We need the back of a small robot's head. Everything is measured from the neck axis, with z from the desk and y to the rear.

- The front half ends at y 0 with a lip 1.5 high, 1.05 inside the skin. Its four screw bosses face y -4 at x ±15, z 83 and x ±15.5, z 49. Screws are 2 x 20 and need 5 of thread.
- The neck post is 14 across, between a collar at z 42.3 and a flange at z 44.65, both 20 across. The collar's face rises at 4° from its rim to the post, and the flange's underside at 2° from the post outward.
- Ear necks, 18 across, enter at x ±28.4, z 64, each with a key on top, 2 wide and 1.1 high. The ears' rims, 22.2 across, lie on flats at the same x.
- The servo case is 20 wide, from y 9.9 to 18.3 and z 57 to 74, with ears 27 across and 1.2 thick at z 60. A clamp presses from the front, screwed at x ±15.2, z 66, y 17.9.
- A microphone boot, 6 across and 3 long, sits at z 79, y 24.3.
- A flat touch foil, 16 x 8, lies under the crown.

A hand may pull up with 90 N. 50,000 a year.

The servo, foil and microphone hang on this half, so it is moulded in ABS, which is tough and takes bosses and ribs in one shot. It draws backward, and slides form the ear seats.

Screw columns place the heads at y 11: a 20 mm screw then enters the front bosses by 5 mm, and the heads lie sunk from view.

Two slotted ribs, 0.15 mm clear of the servo's sides at their front ends, hold its ears at the right height. Two more stand behind the case, so the clamp has something to press against.

The crown's inside is flat for the foil and leaves about 3 mm of plastic above it. The microphone's seat is 5.92 mm across for a 6 mm boot, a light grip, with a 1.2 mm port to the outside.

Half of the neck bearing is cut in the floor, about 2 mm thick, which passes the upward pull to the flange. A rebate takes the front half's lip.

The part in CadQuery (millimetres):

```python
"""Head rear shell."""

import math
import cadquery as cq

WALL = 2.0
DRAFT = 1.0
RIB_DRAFT = 0.6
RIB = 1.2
SEAM_GAP = 0.15  # the shells close on their bosses and leave a hairline
LIP_HIGH = 1.5
REBATE = 0.92
PILOT, CLEAR, BOSS, COUNTERBORE, COLUMN = 1.6, 2.3, 4.2, 4.2, 6.2
LONG_GRIP = 15
SIDE_WALL = 1.5
LUG = 4.6
FOAM = 0.7
POST_R = 7
COLLAR_R = 10
NECK_PLAY = 0.15
THRUST_Z = 42.3
LAND_Z = 44.5
HEAD_FLOOR = 44.7
FLANGE_TOP = 46.75
THRUST_SLOPE = math.tan(math.radians(4))
MODULE = 0.6
GEAR_TEETH = 35
PINION_TEETH = 15
GEAR_CENTRES = MODULE * (GEAR_TEETH + PINION_TEETH) / 2
SERVO_LONG = 20
SERVO_WIDE = 8.4
SERVO_OFFSET = 5
SERVO_Z = 54
SERVO_EARS, SERVO_EAR_THICK, SERVO_EAR_Z = 27, 1.2, 6
SERVO_ANGLE = math.degrees(math.asin(SERVO_OFFSET / GEAR_CENTRES))
SERVO_Y = GEAR_CENTRES * math.cos(math.radians(SERVO_ANGLE))
CLAMP_SCREW = (15.2, 66)
CLAMP_STAND = 8.7
EAR_Z = 64
HEAD_SEAM = (30.6, 29, 22.4, 2.5, 3.8)  # half width; height above and below the ear line; fullness above and below
HEAD_END = (4, 3.8, 2.9, 2.2, 2.4)
HEAD_PROFILE = [(30.63, -1), (30.1, 8), (28.3, 16), (24.5, 22.3), (18.7, 26), (11, 27.7), (4, 28.2)]  # half width, distance from the seam
HEAD_SCREW_UP, HEAD_SCREW_LOW, HEAD_BOSS_Y = (15, 83), (15.5, 49), -4
CROWN_Z = 89.6
MIC_Z = 79
MIC_SEAT_Y = 24.3
MIC_PORT = 1.2
BOOT_D = 6
BOOT_LONG = 3
EAR_X = 28.4
EAR_R = 11.1
EAR_NECK_R = 9
EAR_FLANGE_R = 10.2
EAR_KEY = 2


def pair(x, z):
    return [(-x, z), (x, z)]


HEAD_SCREWS = pair(*HEAD_SCREW_UP) + pair(*HEAD_SCREW_LOW)


def spots(tool, places):
    """Copies of a tool on the y axis, moved to the places (x, z)."""
    return cq.Workplane().newObject([tool.val().moved(cq.Location((x, 0, z))) for x, z in places])


def oval(y, half, above, below, n_above, n_below, inset=0, count=48):
    """An upright outline at y between an ellipse (n = 2) and a rectangle, widest on the ear line."""
    points = []
    for k in range(count):
        turn = 2 * math.pi * (k / count - 0.25)
        c, s = math.cos(turn), math.sin(turn)
        high, n = (above, n_above) if s > 0 else (below, n_below)
        r = (abs(c / (half - inset)) ** n + abs(s / (high - inset)) ** n) ** (-1 / n)
        points.append(cq.Vector(r * c, y, EAR_Z + r * s))
    edge = cq.Edge.makeSpline(points, periodic=True, parameters=list(range(count + 1)))
    return cq.Wire.assembleEdges([edge])


def stations(profile, count):
    """Points at even steps along a smooth profile, each with its direction."""
    curve = cq.Edge.makeSpline([cq.Vector(*p, 0) for p in profile])
    return [(curve.positionAt(k / (count - 1)), curve.tangentAt(k / (count - 1))) for k in range(count)]


def growth(y0, y1, draft=RIB_DRAFT):
    return 2 * abs(y1 - y0) * math.tan(math.radians(draft))


def pin(d, y0, y1, draft=RIB_DRAFT):
    """A round boss or core pin on the y axis: d across at y0, and growing toward y1."""
    cone = cq.Solid.makeCone(
        d / 2, (d + growth(y0, y1, draft)) / 2, abs(y1 - y0),
        cq.Vector(0, y0, 0), cq.Vector(0, math.copysign(1, y1 - y0), 0),
    )
    return cq.Workplane(obj=cone)


def rib(wide, high, y0, y1, draft=RIB_DRAFT):
    """A rib or pad about the y axis: wide by high at y0, and growing toward y1."""
    more = growth(y0, y1, draft)
    return (
        cq.Workplane("XZ", origin=(0, y0, 0))
        .rect(wide, high)
        .workplane(offset=y0 - y1)
        .rect(wide + more, high + more)
        .loft(ruled=True)
    )


def pilot(y0, y1):
    """The pilot hole of a thread-forming screw on the y axis, with its lead-in at y0."""
    way = math.copysign(1, y1 - y0)
    return (
        cq.Workplane("XY")
        .polyline([(0, y0), (PILOT / 2 + 0.3, y0), (PILOT / 2, y0 + 0.3 * way), ((PILOT - growth(y0, y1)) / 2, y1), (0, y1)])
        .close()
        .revolve(360, (0, 0, 0), (0, 1, 0))
    )


def turned(*points):
    """A ring or disc about z, from the corners (radius, z) of its section."""
    return cq.Workplane("XZ").polyline(list(points)).close().revolve(360, (0, 0, 0), (0, 1, 0))


def between_walls(x, z0, z1):
    """What lies between two flat side walls, a floor and a ceiling, all drafted from the seam."""
    less = growth(0, 45, DRAFT)
    return rib(2 * x - less, z1 - z0 - less, 45, -5, DRAFT).translate((0, 0, (z0 + z1) / 2))


def counterbore(seat_y, tip_y):
    """The hole through a screw column: wide from outside down to the head's seat, narrow from there to the tip."""
    return pin(COUNTERBORE, seat_y, 40, DRAFT).union(pin(CLEAR, tip_y, seat_y + 1, DRAFT))


def thrust(r):
    return r, THRUST_Z + (COLLAR_R - r) * THRUST_SLOPE


def land(r):
    """The head's upper bearing face."""
    return r, LAND_Z + (r - POST_R) * THRUST_SLOPE / 2


def head_skin(inset=0):
    """The rear half of the head, solid, running on past the seam; with an inset it lies that far under the skin."""
    sections = []
    for p, way in stations(HEAD_PROFILE, 16):
        share = (HEAD_SEAM[0] - p.x) / (HEAD_SEAM[0] - HEAD_END[0])
        row = [a + (b - a) * share for a, b in zip(HEAD_SEAM, HEAD_END)]
        sections.append(oval(p.y + inset * way.x, *row, inset * way.y))
    return cq.Workplane(obj=cq.Solid.makeLoft(sections))


def head_room():
    return (
        head_skin(WALL)
        .intersect(between_walls(EAR_X - SIDE_WALL, HEAD_FLOOR, CROWN_Z))
        .union(turned((0, LAND_Z), land(POST_R), land(COLLAR_R + 0.3), (COLLAR_R + 0.3, FLANGE_TOP), (0, FLANGE_TOP)))  # the seat for the neck's flange
    )


def ear_seat(way):
    """The flat for an ear, with the hole for its neck and the notch for its key."""
    inside = -SIDE_WALL - 0.6
    key = (
        cq.Workplane("XY", origin=(0, EAR_NECK_R, inside))
        .box(EAR_KEY + 0.2, 2 * (EAR_FLANGE_R - EAR_NECK_R + 0.1), -inside, centered=(True, True, False))
    )
    seat = turned(
        (0, inside), (EAR_NECK_R + 0.1, inside), (EAR_NECK_R + 0.1, 0), (EAR_R + 0.1, 0), (EAR_R + 1, 40), (0, 40)
    ).union(key)
    return cq.Workplane(obj=seat.val().moved(ear_place(way)))


def ear_place(way):
    return cq.Location(cq.Plane(origin=(way * EAR_X, 0, EAR_Z), xDir=(0, way, 0), normal=(way, 0, 0)))


def neck_bearing():
    """The bore and thrust face in which the head turns on the post."""
    bore, collar = POST_R + NECK_PLAY, COLLAR_R + 0.3
    return turned((0, THRUST_Z - 3), (collar, THRUST_Z - 3), thrust(collar), thrust(bore), (bore, HEAD_FLOOR + 1), (0, HEAD_FLOOR + 1))


def head_lip(inset, high, more):
    """The rebate for the lip, over the crown and at the two lower corners."""
    zones = (
        cq.Workplane("XZ", origin=(0, 0, EAR_Z))
        .moveTo(0, 24)
        .rect(50 + more, 20)
        .pushPoints(pair(18.5, -20))
        .rect(13 + more, 16)
        .extrude(2 * high, both=True)
    )
    lip = cq.Solid.extrudeLinear(oval(0, *HEAD_SEAM, inset), [], cq.Vector(0, high, 0))
    return cq.Workplane(obj=lip).intersect(zones)


HEAD_SCREW_Y = HEAD_BOSS_Y + LONG_GRIP
SERVO_FRONT, SERVO_BACK = SERVO_Y - SERVO_WIDE / 2, SERVO_Y + SERVO_WIDE / 2
CLAMP_BOSS_Y = SERVO_FRONT - FOAM + CLAMP_STAND

deep, ear_z = 30, SERVO_Z + SERVO_EAR_Z + SERVO_EAR_THICK / 2
fittings = (
    cq.Workplane()
    .union(spots(pin(COLUMN, HEAD_SCREW_Y - 1.5, deep, DRAFT), HEAD_SCREWS))
    .union(spots(rib(4.4, 6, HEAD_SCREW_Y - 1, deep), pair(HEAD_SCREW_LOW[0], HEAD_SCREW_LOW[1] - 3)))
    # the servo's cradle, slotted for its ears
    .union(spots(rib(RIB, 11, SERVO_FRONT + 0.05, deep), pair(SERVO_LONG / 2 + 0.15 + RIB / 2, ear_z + 2)))
    .cut(spots(rib(SERVO_EARS + 2, SERVO_EAR_THICK + 0.2, SERVO_BACK + 0.1, SERVO_FRONT - 1), [(0, ear_z)]))
    .union(spots(rib(RIB, 13, SERVO_BACK, deep), pair(SERVO_LONG / 4, CLAMP_SCREW[1] - 2)))
    .union(spots(pin(BOSS, CLAMP_BOSS_Y, deep), pair(*CLAMP_SCREW)))
    .union(spots(pin(BOOT_D + 2 * RIB, MIC_SEAT_Y - BOOT_LONG, deep), [(0, MIC_Z)]))
)

behind_seam = cq.Workplane("XZ", origin=(0, SEAM_GAP, 0)).rect(200, 300).extrude(-60)
shell = (
    head_skin()
    .intersect(behind_seam)
    .cut(head_room().cut(fittings))
    .cut(head_lip(REBATE, LIP_HIGH + SEAM_GAP, 0.4))
    .cut(ear_seat(-1))
    .cut(ear_seat(1))
    .cut(neck_bearing())
    .union(spots(pin(LUG - 0.2, HEAD_BOSS_Y, HEAD_SCREW_Y - 1, DRAFT), HEAD_SCREWS))
    .cut(spots(counterbore(HEAD_SCREW_Y, HEAD_BOSS_Y), HEAD_SCREWS))
    .cut(spots(pilot(CLAMP_BOSS_Y, CLAMP_BOSS_Y + 6.5), pair(*CLAMP_SCREW)))
    .cut(spots(pin(MIC_PORT, MIC_SEAT_Y, deep), [(0, MIC_Z)]))
    # the seat that grips the microphone's boot
    .cut(cq.Workplane("XZ", origin=(0, MIC_SEAT_Y, MIC_Z)).circle(BOOT_D / 2 - 0.04).extrude(BOOT_LONG))
)

result = shell
```
